Requirements for the part that holds a motor's rear bearing in its bracket:

- Bearing: outside 62 mm, bore 30 mm. Its front face is the datum. The outer ring's face runs from 52.4 mm to the outside; everything within turns or is a shield.
- The bracket's boss ends 0.2 mm behind the datum.
- The shaft pulls forward with up to 490 N.
- The part is slipped onto the shaft before the bearing is pressed on. In front of the bearing the shaft is 38 mm thick, up to a 46 mm collar whose face is 6 mm from the datum.
- Three M4 screws come from behind, through 4.5 mm holes in the bracket, on a 74 mm circle at 0°, 120° and 240°. Once the bracket is on, nobody can reach the part to hold or turn it.
- The bracket has a 4.1 mm socket, 3.5 mm deep, on the same circle at 270°.
- Room round it: 106 mm across
- 12,000 a year

Since no nut can be held in front of the bracket, the threads must be in the part itself. Steel plate 5 mm thick has room for seven turns of M4, of which countersinks take two, and still leaves 1 mm to the collar. Each screw takes about 163 N of the pull.

The disc is blanked from S235, 86 mm across, with 4 mm of metal outside the threads. It is then turned, drilled and countersunk in a jig and zinc plated.

The 39 mm bore rides on the 38 mm shaft, which keeps the disc roughly central until it is screwed up, and the collar keeps it near the bearing. A reamed hole of 3.98 mm at 270° holds a pressed 4 mm dowel. The dowel enters the bracket's socket and brings the threads roughly in line with the screws. By itself that is not enough: the disc has 0.5 mm of play round the shaft, 37 mm from the dowel, so the thread at 120°, 71 mm from the dowel, can lie 0.5 x 71 / 37 = 1 mm off, and a screw has only 0.25 mm of play in its hole. So the threads have 90° countersinks, 6 mm across, on the bearing's side. They catch a screw's chamfered end, 3.2 mm across, up to (6 - 3.2) / 2 = 1.4 mm off, and a screw that leans the wrong way in its hole is 1 + 0.25 = 1.25 mm off; countersinks of 5.5 mm would catch it only up to 1.15 mm. The screws' ends then draw the loose disc into line, if all three are started before any is tightened. That leaves 3.65 mm of thread, five of the seven turns, and a standard M4 nut is only 3.2 mm high.

A recess, 54 mm across and 1 mm deep, clears the inner ring and shield. Only the outer ring is touched, and because it stands 0.2 mm proud of the boss, the screws clamp it firmly.

The model, in FreeCAD:

```python
"""Bearing retainer.

z = 0 is its front face, and z grows to the rear: the bearing's front face, the datum, lies at z = 5.
Angles run counter-clockwise as seen from behind.
"""

import math
import FreeCAD as App
import Part
from FreeCAD import Vector

DOWEL_D = 4
DOWEL_PRESS = 0.02
DOWEL_HOLE = (DOWEL_D - DOWEL_PRESS, 5.5, 3.8, 6)  # only the first, the reamed size, is used here: the hole goes through
LOBE_CIRCLE = 74
RETAINER_ANGLES = (0, 120, 240)
RETAINER = (39, 86, 5)  # before it is screwed on, the shaft's neck centres it and the collar keeps it by the bearing
RETAINER_RECESS = (54, 1)  # clears the bearing's inner ring and shield
RETAINER_SINK = 6  # across the threads' countersinks, which catch the screws' ends up to 1.4 off
RETAINER_DOWEL_ANGLE = 270  # its dowel brings the threads roughly before the bracket's holes; the countersinks do the rest


def polar(radius, angle):
    return radius * math.cos(math.radians(angle)), radius * math.sin(math.radians(angle))


RETAINER_HOLES = [polar(LOBE_CIRCLE / 2, a) for a in RETAINER_ANGLES]
RETAINER_DOWEL = polar(LOBE_CIRCLE / 2, RETAINER_DOWEL_ANGLE)

bore, outside, thickness = RETAINER
retainer = Part.makeCylinder(outside / 2, thickness)
retainer = retainer.cut(Part.makeCylinder(bore / 2, thickness + 2, Vector(0, 0, -1)))
recess_d, recess_depth = RETAINER_RECESS
retainer = retainer.cut(Part.makeCylinder(recess_d / 2, recess_depth + 1, Vector(0, 0, thickness - recess_depth)))
sink_depth = RETAINER_SINK / 2 - 2  # 90 degrees
for x, y in RETAINER_HOLES:  # M4, countersunk on the bearing's side
    retainer = retainer.cut(Part.makeCylinder(2, thickness + 2, Vector(x, y, -1)))
    retainer = retainer.cut(Part.makeCone(2, RETAINER_SINK / 2, sink_depth, Vector(x, y, thickness - sink_depth)))
retainer = retainer.cut(Part.makeCylinder(DOWEL_HOLE[0] / 2, thickness + 2, Vector(*RETAINER_DOWEL, -1)))

result = retainer
Part.show(result)
```
